This carriage, 200 a year, joins four guide blocks to a 50 kg payload over a 210 wide base and hangs a coil unit above magnets pulling 3.6 kN; it pushes 900 N, runs 50 K warm indoors and takes 14 kN end blows. As x/y/height from the blocks' tops: blocks 42 wide at ±74/±85, M5 on 32 squares; coil unit 84 × 186 at 0/15, seat at 11, M5 at ±22/−41,15,71, dowels 4 at 0/−41,71; payload at 40, M6 at ±96/±25,±85, dowels 6 at ±96/0; cover 170 wide at 31.1, over 18 mm rollers on 8 mm shafts at y ±94, height 22.1. Ends, 220 apart, take impact plates (M5, ±47, 19), chain brackets (M4, ±99, 27) and, far left, a sensor (M3, −81, 6.7/17.7); the right side takes a flag (M3, y 68/92, 10); clamped leads leave left at y −48.

The cover passes between payload and motor, so the section is a trough: a deck 25 high under the band and an ear 17.5 wide and 40 high on each side for the payload.

A tunnel 98 wide and 11 high takes the coil unit and leaves 14 mm of deck above it. Under 3.6 kN that deck bends less than 0.1 mm as a beam on the blocks' centres.

It is milled from 45 mm plate of 6061-T6, which is light and spreads the coils' heat. The part lies on its finished ears while the seats of blocks and coil unit are cut in one clamping, so the coil unit's step above the blocks' seats is true: 11 mm at the left and 10.5 at the right. A 3 mm rib squares up the left blocks. The right side has none, so those blocks follow their rail.

Screw heads sink to 19 above the blocks, which gives an M5 × 25 six millimetres of thread, or 5.5 at the right, where a disc spring lies under each head. The price of a rigid carriage is 148 × 23 × 10⁻⁶ × 50 = 0.17 mm of growth across the rails when warm. These size 20 ball guides, lightly preloaded, allow only about 0.025 mm, so four blocks screwed fast would be overloaded. The right blocks are therefore free to slide across, on PTFE strip 0.5 thick under seats cut 0.5 higher. Screw holes 6 wide leave their screws 0.5 mm each way, and counterbores 11 wide leave the springs, DIN 2093 B 10, as much.

These eight screws go in with thread locker, a quarter turn past touch. That presses each spring by 0.2 of its 0.3 mm, to about 0.2 kN. With half of the magnets' pull and payload on the strip, sliding takes about 0.1 × (2.05 + 8 × 0.2) + 0.2 × 8 × 0.2 = 0.7 kN, or 0.35 kN a block, which is little beside a load rating of about 10 kN. The left blocks alone hold the carriage sideways. An end blow can press the springs flat, and the right side then lifts 0.1 mm before its screws hold it.

The model, in CadQuery:

```python
"""Carriage."""

from math import radians, tan
import cadquery as cq

PITCH = {2: 0.4, 3: 0.5, 4: 0.7, 5: 0.8, 6: 1.0, 8: 1.25}
CLEAR = {2: 2.4, 3: 3.4, 4: 4.5, 5: 5.5, 6: 6.6}
COUNTERBORE = {3: 6, 5: 9.5}
DRILL_POINT = 118
LEAD_IN, REAM_STOCK, REAM_CLEAR = 0.3, 0.2, 0.5
DOWEL_TIGHT = 3.98
WIDTH = 210
SIDE = WIDTH / 2
WALL_T, WALL_H = 8, 49  # the base's side walls, 2 clear of the blocks
RAIL_X, RAIL_SEAT = 74, 27
COVER_Z = 86.1
STRIKER_SCREW_X, STRIKER_SCREW_Z, STRIKER_TAP = 47, 19, 10
BLOCK_W = 42
BLOCK_H = 28
BLOCK_SCREWS = 32
BLOCK_Y = 85  # the wipers stand out past the carriage's ends
CARRIAGE_L = 220
CARRIAGE_Z = RAIL_SEAT + BLOCK_H
DECK_H, EAR_H, EAR_W = 25, 40, 17.5
LOAD_X, LOAD_Y, LOAD_TAP, LOAD_DOWEL_D, LOAD_DOWEL_DEEP = 96, (-85, -25, 25, 85), 12, 6, 8  # M6 and 6 H7 for the payload
EAR_END_X, EAR_END_Z, EAR_END_TAP = 99, 27, 8  # M4 for the bracket of the host's cable chain
TUNNEL_W, TUNNEL_H, RIB_H = 98, 11, 3  # room for the forcer, and the datum rib of the left blocks
SLIDE_T, SLIDE_HOLE_D, SLIDE_SUNK_D = 0.5, 6, 11  # PTFE strip on the right blocks, and room for their screws and disc springs to move across
SCREW_SEAT = 19
DUCT_Y, DUCT_W = -48, 32  # way of the leads to the left side
FORCER_DOWEL_IN = 6
FORCER_Y = 15
KEY_Y = (-56, 0, 56)
KEY_SCREW_X = 22
ROLLER_D = 18
ROLLER_Y = 94
AXLE_D = 8
AXLE_SCREW_X = 18
AXLE_Z = COVER_Z - ROLLER_D / 2 - CARRIAGE_Z
AXLE_SLOT, WELL_W, WELL_L, WELL_X, WELL_R = 8.2, 13, 22, 33.5, 3.5
SCALE_T = 1.5
TAPE_T = 0.2
SCALE_X = -SIDE + WALL_T / 2
HEAD_W = 10
HEAD_GAP = 0.5
HEAD_Z = WALL_H + SCALE_T + TAPE_T + HEAD_GAP
HEAD_SCREW_Z = 16
BRACKET_SCREW_X = 15
BRACKET_SCREW_Z = 5.5
BRACKET_TAP = 8
BRACKET_X, BRACKET_Z = SCALE_X + HEAD_W / 2, HEAD_Z + HEAD_SCREW_Z - CARRIAGE_Z
FLAG_Y = 80
FLAG_SCREW_Y = 12
FLAG_SCREW_Z = 10
FLAG_TAP = 8
GRIP_W = 12
GRIP_SCREW_Y = 11.5
GRIP_SEAT = 30
BOTH = (-1, 1)


def row(pitch, count):
    """Evenly spaced places about zero."""
    return [(k - (count - 1) / 2) * pitch for k in range(count)]


def pairs(x, ys):
    """Places at both sides of the middle."""
    return [(s * x, y) for s in BOTH for y in ys]


STRIKER_SCREWS = [(x, s) for s in BOTH for x in (-STRIKER_SCREW_X, STRIKER_SCREW_X)]
BLOCKS = pairs(RAIL_X, (-BLOCK_Y, BLOCK_Y))
BLOCK_HOLES = pairs(BLOCK_SCREWS / 2, row(BLOCK_SCREWS, 2))
CARRIAGE_SCREWS = [(x + u, y + v) for x, y in BLOCKS for u, v in BLOCK_HOLES]
FIXED_SCREWS = [(x, y) for x, y in CARRIAGE_SCREWS if x < 0]
SLIDE_SCREWS = [(x, y) for x, y in CARRIAGE_SCREWS if x > 0]
FORCER_SCREWS = pairs(KEY_SCREW_X, [FORCER_Y + y for y in KEY_Y])
FORCER_DOWELS = [(0, FORCER_Y + y) for y in KEY_Y[::2]]
AXLE_Y = (-ROLLER_Y, ROLLER_Y)
AXLE_SCREWS = pairs(AXLE_SCREW_X, AXLE_Y)
GRIP_X = -SIDE + GRIP_W / 2
GRIP_SCREWS = [(GRIP_X, DUCT_Y + s * GRIP_SCREW_Y) for s in BOTH]


def facing(normal, points, tool):
    """Copies of a hole's tool on a face with this outward normal."""
    return cq.Workplane().newObject([tool.moved(cq.Plane(p, normal=normal).location) for p in points])


def level(z, points):
    return [(x, y, z) for x, y in points]


def point_length(d):
    return d / 2 / tan(radians(DRILL_POINT / 2))


def tap_drill_depth(size, depth):
    return depth + 3 * PITCH[size]


def ream_drill(d):
    return round(d) - REAM_STOCK


def turned(points):
    """Solid of revolution about Z from (radius, height) points."""
    return cq.Workplane("XZ").polyline(points).close().revolve(360, (0, 0), (0, 1)).val()


def tapped(size, depth):
    drill, deep = size - PITCH[size], tap_drill_depth(size, depth)
    return turned([(0, 0), (size / 2, 0), (size / 2, -depth), (drill / 2, -depth),
                   (drill / 2, -deep), (0, -deep - point_length(drill))])


def reamed(d, depth):
    drill, deep = ream_drill(d), depth + REAM_CLEAR
    return turned([(0, 0), (d / 2 + LEAD_IN, 0), (d / 2, -LEAD_IN), (d / 2, -depth), (drill / 2, -depth),
                   (drill / 2, -deep), (0, -deep - point_length(drill))])


ear, tunnel, rib = SIDE - EAR_W, TUNNEL_W / 2, RAIL_X - BLOCK_W / 2
top = cq.Workplane("XY", origin=(0, 0, EAR_H))
deck = cq.Workplane("XY", origin=(0, 0, DECK_H))

carriage = (
    cq.Workplane("XZ")
    .polyline([(-SIDE, 0), (-rib, 0), (-rib, -RIB_H), (-tunnel, -RIB_H), (-tunnel, TUNNEL_H), (tunnel, TUNNEL_H), (tunnel, SLIDE_T), (SIDE, SLIDE_T),
               (SIDE, EAR_H), (ear, EAR_H), (ear, DECK_H), (-ear, DECK_H), (-ear, EAR_H), (-SIDE, EAR_H)])
    .close()
    .extrude(CARRIAGE_L / 2, both=True)
)

# Duct for the leads, and the screws of their clamp
duct = cq.Workplane("XY", origin=(-SIDE / 2, DUCT_Y, -RIB_H)).box(SIDE, DUCT_W, TUNNEL_H + RIB_H, centered=(True, True, False))
carriage = (
    carriage.cut(duct)
    .copyWorkplane(top)
    .pushPoints(GRIP_SCREWS)
    .cboreHole(CLEAR[3], COUNTERBORE[3], EAR_H - GRIP_SEAT)
)

# Blocks and forcer
carriage = (
    carriage.copyWorkplane(top)
    .pushPoints(FIXED_SCREWS + FORCER_SCREWS)
    .cboreHole(CLEAR[5], COUNTERBORE[5], EAR_H - SCREW_SEAT)
)
# The right blocks slide across as the carriage warms, so their holes are wider
carriage = (
    carriage.copyWorkplane(top)
    .pushPoints(SLIDE_SCREWS)
    .cboreHole(SLIDE_HOLE_D, SLIDE_SUNK_D, EAR_H - SCREW_SEAT)
)
carriage = carriage.cut(facing((0, 0, -1), level(TUNNEL_H, FORCER_DOWELS), reamed(DOWEL_TIGHT, FORCER_DOWEL_IN)))

# Beds of the roller axles
wells = (
    cq.Workplane("XY", origin=(0, 0, TUNNEL_H))
    .pushPoints(pairs(WELL_X, AXLE_Y))
    .rect(WELL_W, WELL_L)
    .extrude(DECK_H - TUNNEL_H)
    .edges("|Z")
    .fillet(WELL_R)
)
slots = (
    cq.Workplane("XY", origin=(0, 0, AXLE_Z - AXLE_D / 2))
    .pushPoints([(0, y) for y in AXLE_Y])
    .rect(2 * WELL_X, AXLE_SLOT)
    .extrude(AXLE_D)
)
carriage = carriage.cut(wells).cut(slots).copyWorkplane(deck).pushPoints(AXLE_SCREWS).hole(3)

# Load faces and ends of the ears
carriage = carriage.cut(facing((0, 0, 1), level(EAR_H, pairs(LOAD_X, LOAD_Y)), tapped(6, LOAD_TAP)))
carriage = carriage.cut(facing((0, 0, 1), level(EAR_H, pairs(LOAD_X, [0])), reamed(LOAD_DOWEL_D, LOAD_DOWEL_DEEP)))
for s in BOTH:
    carriage = carriage.cut(facing((0, s, 0), level(EAR_END_Z, pairs(EAR_END_X, [s * CARRIAGE_L / 2])), tapped(4, EAR_END_TAP)))

# Striker plates, head bracket and flag
for x, s in STRIKER_SCREWS:
    carriage = carriage.cut(facing((0, s, 0), [(x, s * CARRIAGE_L / 2, STRIKER_SCREW_Z)], tapped(5, STRIKER_TAP)))
bracket_screws = [(BRACKET_X + BRACKET_SCREW_X, CARRIAGE_L / 2, BRACKET_Z + s * BRACKET_SCREW_Z) for s in BOTH]
carriage = carriage.cut(facing((0, 1, 0), bracket_screws, tapped(3, BRACKET_TAP)))
flag_screws = [(SIDE, FLAG_Y + s * FLAG_SCREW_Y, FLAG_SCREW_Z) for s in BOTH]
carriage = carriage.cut(facing((1, 0, 0), flag_screws, tapped(3, FLAG_TAP)))

result = carriage
```
